Back half of a hanging scale's case, 1,500 a year. Datum: centre of the front seam, x right, y up, z forward.

- Front half: outline 190 × 138, corner radius 8; tongue 1.4 wide, 1.5 high, 2 mm inside the edge, pressing a 2 mm cord. Screws 3.5 × 13, each on a 7 × 0.8 sealing washer, at (±87, ±61). Over the battery, 4 mm in front of the seam is free for battery and strap.
- Load axis x 0, z −22. Above, a 35 mm collar with a 23.9 spigot and O-ring. Below, a 12 mm screw that must never touch, even if the case leans 0.5 degrees about its top.
- Bracket carrying the 1.4 kg case: face z −62, 3.5 mm screws at (±14, 10) and (±14, 46).
- Battery 47 × 101 × 70 deep, up to 2 oversize, centred at x 58, on a 4 mm pad; strap screws 2.9 mm at (58, ±58.5), z −62.
- Cable clips: 3.5 mm screws at (−34, −26), (0, −20), z −62.
- Back wall: 16 mm switch (−62, 22), 12 mm socket with 11 mm flats (−62, −22), 6 mm vent (−45, 52).

Splashes.

So many fixings in one piece suit an ABS injection moulding, and 1,500 a year justifies the mould. The battery and its pad set the depth at 76 mm: with the 3 mm back wall they take 77, so the battery stands 1 mm past the seam, or 3 if oversize, in the room that the front half leaves. Draft is 1.6 degrees outside and 1 inside, so the walls run from 4 mm at the rim, where the cord's groove needs it, to 3.2 at the back.

The groove is 2 mm wide and 2.8 deep; the tongue leaves the cord 1.3 mm, a 35% squeeze. Case screws sit in deep wells, 3 mm behind the seam, so short screws reach. Their holes lie inside the cord, so the washers must seal them. Outside the wells the corners thin to 1.4 mm at the back.

The drafted top slopes, so a level 37 mm seat is added for the collar, with a 24 mm hole and a lead-in for the O-ring. The lower hole is 16 mm at its narrowest. That leaves 2 mm of air, against 138 × tan 0.5° = 1.2 mm of shift. Side cores form both holes, and the upper one also the seat, whose front edge stands up to 0.6 mm proud and would catch in the mould.

Bosses 11 mm high reach the bracket, clips and strap. A cradle 10.5 mm high gives the battery 1.25 mm a side.

CAD program (CadQuery, mm):

```python
"""Rear shell."""

import math
import cadquery as cq

STUD_D = 12
SPIGOT_L = 6
LOWER_AIR = 2  # round the swivel screw: outlasts half a degree in the bracket, and drains the case
CASE_W, CASE_H, CASE_R = 190, 138, 8
WALL, DRAFT, PIN_DRAFT = 3, 1, 0.6
REAR_D, REAR_DRAFT, REAR_EDGE, RIM = 76, 1.6, 1.5, 4
AXIS_Z = -22  # the load axis lies behind the seam
GROOVE_W = 2
GROOVE_DEPTH = 2.8
TOP_HOLE, TOP_LEAD, SEAT_D = 24, (25.2, 1), 37  # bore and lead-in for the O-ring, and a level seat for the collar
BIG_PILOT = 2.8
BIG_CLEAR = 4
BIG_BOSS = 7
WELL_D = 7.4
WELL_WALL = 2
PILOT = 2.3
BOSS_D = 6
BOSS_H = 11
RIB_T, RIB_H, ROOT_R = 1.6, 6, 0.8
BRACKET_HOLES = [(x, y) for x in (-14, 14) for y in (10, 46)]
BATTERY_W = 47
BATTERY_H = 101
BATTERY_X = 58
CRADLE_H, CRADLE_T, CRADLE_PLAY = 10.5, 1.6, 1.25  # blocks are sold up to 2 over size
STRAP_HOLE_Y = 58.5
POWER_AT = (-62, 22)
POWER_BARREL = 16
SOCKET_AT = (-62, -22)
SOCKET_NECK = 12
SOCKET_FLATS = 11
PANEL_PLAY = 0.2
VENT_AT = (-45, 52)
VENT_HOLE = 6
CLIP_SCREW_AT = 10
CLIPS = [  # keep the load cell's cable and the battery leads off the parts that the load moves
    cq.Location((-44, -26, 0)),
    cq.Location((0, -10, 0), (0, 0, 1), -90),
]
FLOOR_Z = WALL - REAR_D
BOSS_Z = FLOOR_Z + BOSS_H
CORNERS = [(i * (CASE_W / 2 - CASE_R), j * (CASE_H / 2 - CASE_R)) for i in (-1, 1) for j in (-1, 1)]
STRAP_HOLES = [(BATTERY_X, j * STRAP_HOLE_Y) for j in (-1, 1)]
CLIP_HOLES = [(clip * cq.Location((CLIP_SCREW_AT, 0, 0))).toTuple()[0][:2] for clip in CLIPS]


def case_outline(inset):
    return cq.Sketch().rect(CASE_W - 2 * inset, CASE_H - 2 * inset).vertices().fillet(CASE_R - inset)


def tub(inset, depth, draft, edge):
    """A drafted block on the seam, with its far edge rounded; a negative depth runs to the back."""
    far_inset = inset + abs(depth) * math.tan(math.radians(draft))
    far_outline = case_outline(far_inset).moved(cq.Location((0, 0, depth)))
    block = cq.Workplane("XY").placeSketch(case_outline(inset), far_outline).loft()
    return block.faces(">Z" if depth > 0 else "<Z").edges().fillet(edge)


def post(d, start, end, draft=PIN_DRAFT):
    """A drafted boss or core pin, d across at its free end, from z = start to its root at z = end."""
    root = d + 2 * abs(end - start) * math.tan(math.radians(draft))
    return cq.Solid.makeCone(
        d / 2, root / 2, abs(end - start), cq.Vector(0, 0, start), cq.Vector(0, 0, end - start)
    )


def posts(places, *size):
    """The same post at each of the places."""
    solid = post(*size)
    return cq.Workplane("XY").pushPoints(places).eachpoint(lambda loc: solid.moved(loc))


def roots(shell, z):
    """The edges where bosses and ribs stand on the floor at that height."""
    level = [f for f in shell.faces("|Z").vals() if abs(f.Center().z - z) < 0.01]
    floor = max(level, key=lambda f: f.Area())
    return [edge for wire in floor.innerWires() for edge in wire.Edges()]


def stud_hole(side):
    """The opening for the collar (side 1) or the swivel screw (side -1), drafted for a side core."""
    core = cq.Workplane(obj=post(TOP_HOLE if side > 0 else STUD_D + 2 * LOWER_AIR, -SPIGOT_L - 1, 1))
    if side > 0:
        core = core.union(
            cq.Solid.makeCone(TOP_HOLE / 2, TOP_LEAD[0] / 2, TOP_LEAD[1], cq.Vector(0, 0, -TOP_LEAD[1]))
        )
    return core.rotate((0, 0, 0), (1, 0, 0), -90 * side).translate((0, side * CASE_H / 2, AXIS_Z))


room = tub(RIM, FLOOR_Z, DRAFT, 1).cut(posts(CORNERS, WELL_D + 2 * WELL_WALL, 0, FLOOR_Z, DRAFT))
groove_outer, groove_inner = case_outline((RIM - GROOVE_W) / 2), case_outline((RIM + GROOVE_W) / 2)
groove = (
    cq.Workplane("XY")
    .placeSketch(groove_outer)
    .extrude(-GROOVE_DEPTH)
    .cut(cq.Workplane("XY").placeSketch(groove_inner).extrude(-GROOVE_DEPTH))
)

# the collar's seat
seat = cq.Workplane("XZ", origin=(0, CASE_H / 2, AXIS_Z)).circle(SEAT_D / 2).extrude(WALL)
shell = tub(0, -REAR_D, REAR_DRAFT, REAR_EDGE).union(seat).cut(room)

# wells for the case screws
shell = (
    shell.cut(posts(CORNERS, WELL_D, -WALL, -REAR_D))
    .cut(cq.Workplane("XY").pushPoints(CORNERS).circle(BIG_CLEAR / 2).extrude(-REAR_D))
    .cut(groove)
)

# battery cradle
cradle = (
    cq.Workplane("XY", origin=(BATTERY_X, 0, FLOOR_Z))
    .rect(BATTERY_W + 2 * (CRADLE_PLAY + CRADLE_T), BATTERY_H + 2 * (CRADLE_PLAY + CRADLE_T))
    .extrude(CRADLE_H, taper=PIN_DRAFT)
)
mouth_play = CRADLE_PLAY + CRADLE_H * math.tan(math.radians(PIN_DRAFT))
battery_room = (
    cq.Workplane("XY", origin=(BATTERY_X, 0, FLOOR_Z))
    .rect(BATTERY_W + 2 * CRADLE_PLAY, BATTERY_H + 2 * CRADLE_PLAY)
    .workplane(offset=CRADLE_H)
    .rect(BATTERY_W + 2 * mouth_play, BATTERY_H + 2 * mouth_play)
    .loft()
)
shell = shell.union(cradle).cut(battery_room)

# ribs under the bracket
ribs = (
    cq.Workplane("XY", origin=(0, 0, FLOOR_Z))
    .pushPoints([(x, 0) for x, _ in BRACKET_HOLES[::2]])
    .rect(RIB_T, CASE_H - 2 * CASE_R)
    .extrude(RIB_H, taper=PIN_DRAFT)
)
shell = shell.union(ribs)

for places, d, pilot in ((BRACKET_HOLES + CLIP_HOLES, BIG_BOSS, BIG_PILOT), (STRAP_HOLES, BOSS_D, PILOT)):
    shell = shell.union(posts(places, d, BOSS_Z, FLOOR_Z)).cut(posts(places, pilot - 0.1, FLOOR_Z, BOSS_Z))
shell = shell.newObject(roots(shell, FLOOR_Z)).fillet(ROOT_R)

socket_hole = (
    cq.Workplane("XY", origin=(*SOCKET_AT, -REAR_D))
    .circle((SOCKET_NECK + PANEL_PLAY) / 2)
    .extrude(WALL)
    .intersect(
        cq.Workplane("XY", origin=(*SOCKET_AT, -REAR_D))
        .rect(2 * SOCKET_NECK, SOCKET_FLATS + PANEL_PLAY)
        .extrude(WALL)
    )
)
power_hole = (
    cq.Workplane("XY", origin=(*POWER_AT, -REAR_D)).circle((POWER_BARREL + PANEL_PLAY) / 2).extrude(WALL)
)
vent_hole = cq.Workplane("XY", origin=(*VENT_AT, -REAR_D)).circle(VENT_HOLE / 2).extrude(WALL)
shell = shell.cut(socket_hole).cut(power_hole).cut(vent_hole)
shell = shell.cut(stud_hole(1)).cut(stud_hole(-1))

result = shell
```
